The floor of a sealed electrics compartment fills a frame opening of 1,090 x 674 mm. From its centre, it is held by M5 screws at x ±305 and ±480, y ±305 mm, and rests on the frame's 20 mm wide ledge all round and on bearers at x ±220. It carries a 75 kg battery in the middle, a circuit board on M3 screws and smaller units on M5 screws, all fitted from above to a drilling list. Liquid-cooled drives sit at (475, 150) and, half a turn round, at (-475, -150); their 20 mm coolant bosses pass down at (480, 222) and (435, 222) and opposite. Tilt drives about 110 mm away shed 15 W each through their 60 mm wide bases, and no air enters. Cable grommets need 44 mm holes at (150, 283), (355, 283), (340, -30), (495, -262) and opposite; three header-tank tails, 10, 10 and 7 mm, pass at x 248, 266 and 284, y 291. We need 150 a year.

Heat decides the material. Carrying 15 W over 110 mm through a strip 60 mm wide and 8 mm thick costs about 20 K in aluminium 6061-T6, and over three times as much in steel. The liquid-cooled drives and the air below then take the heat away.

The 8 mm thickness also gives M5 threads 1.6 diameters, so every unit is screwed down from above without nuts. There are 44 such threads and four M3 for the circuit board, drilled and tapped in a jig.

The outline is 1,084 x 668 mm, 3 mm clear of the frame all round. The laser cuts the larger openings: 44 mm for grommets, 22 mm for the coolant bosses and 1 mm over each tank tail. The eight fixing holes are 6 mm, for the scatter of a welded frame. Thin anodising protects the surface and lets heat through.

CAD program (CadQuery, mm):

```python
"""Deck plate."""

import cadquery as cq

RAIL_TUBE = (50, 20, 2)
SQUARE_TUBE = (30, 30, 2)
BODY_X, BODY_Y = 575, 367  # half sizes of the frame's outside
TAB_SHORT = 12
TAB_SCREW_HOLE = 6  # leaves an M5 screw 0.5 a side for the scatter of a welded tab
DECK_T, DECK_GAP = 8, 3  # aluminium, which leads the heat of tilt drives and converter to the rotor drives' cold plates and to the air below
DECK_SCREWS = [(x, way * (BODY_Y - RAIL_TUBE[0] - TAB_SHORT)) for x in (-480, -305, 305, 480) for way in (-1, 1)]
DECK_UNITS = {  # length, width, height, places, screw, screws
    "Battery": (600, 440, 215, [(0, 0)], 5, [(x, y) for x in (-260, -90, 90, 260) for y in (-230, 230)]),
    "Rotor drive": (120, 170, 65, [(475, 150), (-475, -150)], 5, [(0, -93), (0, 93)]),
    "Tilt drive": (60, 110, 50, [(425, -98), (500, -98), (-425, 98), (-500, 98)], 5, [(0, -63), (0, 63)]),
    "Converter": (170, 70, 45, [(0, 286)], 5, [(-93, 0), (93, 0)]),
    "Distribution block": (130, 50, 45, [(-200, 286)], 5, [(-73, 0), (73, 0)]),
    "Contactor": (60, 60, 70, [(-400, 275)], 5, [(-38, 0), (38, 0)]),
    "Header tank": (56, 56, 70, [(266, 275)], 5, [(-18, 36), (18, -36)]),
    "Isolator bracket": (30, 80, 165, [(-500, -18)], 5, [(-18, -26), (-18, 26)]),
    "Fuse": (36, 90, 40, [(-350, 150)], 5, [(0, -53), (0, 53)]),
    "Charge fuse": (36, 90, 40, [(-352, -70)], 5, [(0, -53), (0, 53)]),
    "Charge relay": (60, 80, 55, [(-358, -193)], 5, [(-38, 0), (38, 0)]),
    "Hood socket": (120, 36, 30, [(-462, -278)], 5, [(-45, 26), (45, -26)]),
    "Receiver": (66, 100, 35, [(355, 140)], 5, [(0, -58), (0, 58)]),
    "Safety relay": (100, 46, 75, [(180, -286)], 5, [(-58, 0), (58, 0)]),
    "Attitude sensor": (56, 56, 26, [(0, -286)], 5, [(-36, 0), (36, 0)]),
}
DRIVE_PORTS = [(5, 72, 45), (-40, 72, 90)]
DRIVE_BOSS_D = 20
HEADER_TAILS = [(-18, 16, 10), (0, 16, 10), (18, 16, 7)]
GROMMETS = {"Motor grommet": ((355, 283), [(7, -3, 14), (-9, -3, 7), (-2, 11, 6)]), "Side grommet": ((340, -30), [(-8, 0, 9)]),
            "Drive grommet": ((495, -262), [(-6, -7, 9), (8, 3, 6)]), "Pump grommet": ((150, 283), [(-5, 0, 6), (5, 0, 6)])}
GROMMET_HOLE = 44
BOARD_AT = (390, -225)
BOARD_L = 130
BOARD_W = 100
BOARD_HOLES = [(x * (BOARD_L / 2 - 5), y * (BOARD_W / 2 - 5)) for x in (-1, 1) for y in (-1, 1)]


def unit_holes(units):
    return [([(x + dx, y + dy) for x, y in places for dx, dy in screws], screw) for _, _, _, places, screw, screws in units.values()]


# a thread is plain at its major diameter
DECK_HOLES = unit_holes(DECK_UNITS) + [([(BOARD_AT[0] + x, BOARD_AT[1] + y) for x, y in BOARD_HOLES], 3)]

x, y = BODY_X - SQUARE_TUBE[0] - DECK_GAP, BODY_Y - SQUARE_TUBE[0] - DECK_GAP
grommets = [(way * gx, way * gy) for way in (1, -1) for (gx, gy), _ in GROMMETS.values()]
(dx, dy), (hx, hy) = DECK_UNITS["Rotor drive"][3][0], DECK_UNITS["Header tank"][3][0]
ports = [(way * (dx + px), way * (dy + py)) for way in (1, -1) for px, py, _ in DRIVE_PORTS]

holes = [(DECK_SCREWS, TAB_SCREW_HOLE), (grommets, GROMMET_HOLE), (ports, DRIVE_BOSS_D + 2),
         *[([(hx + tx, hy + ty)], d + 1) for tx, ty, d in HEADER_TAILS], *DECK_HOLES]

result = cq.Workplane("XY").box(2 * x, 2 * y, DECK_T, centered=(True, True, False)).edges("|Z").fillet(8)
for places, d in holes:
    result = result.faces(">Z").workplane(origin=(0, 0, DECK_T)).pushPoints(places).hole(d)
```
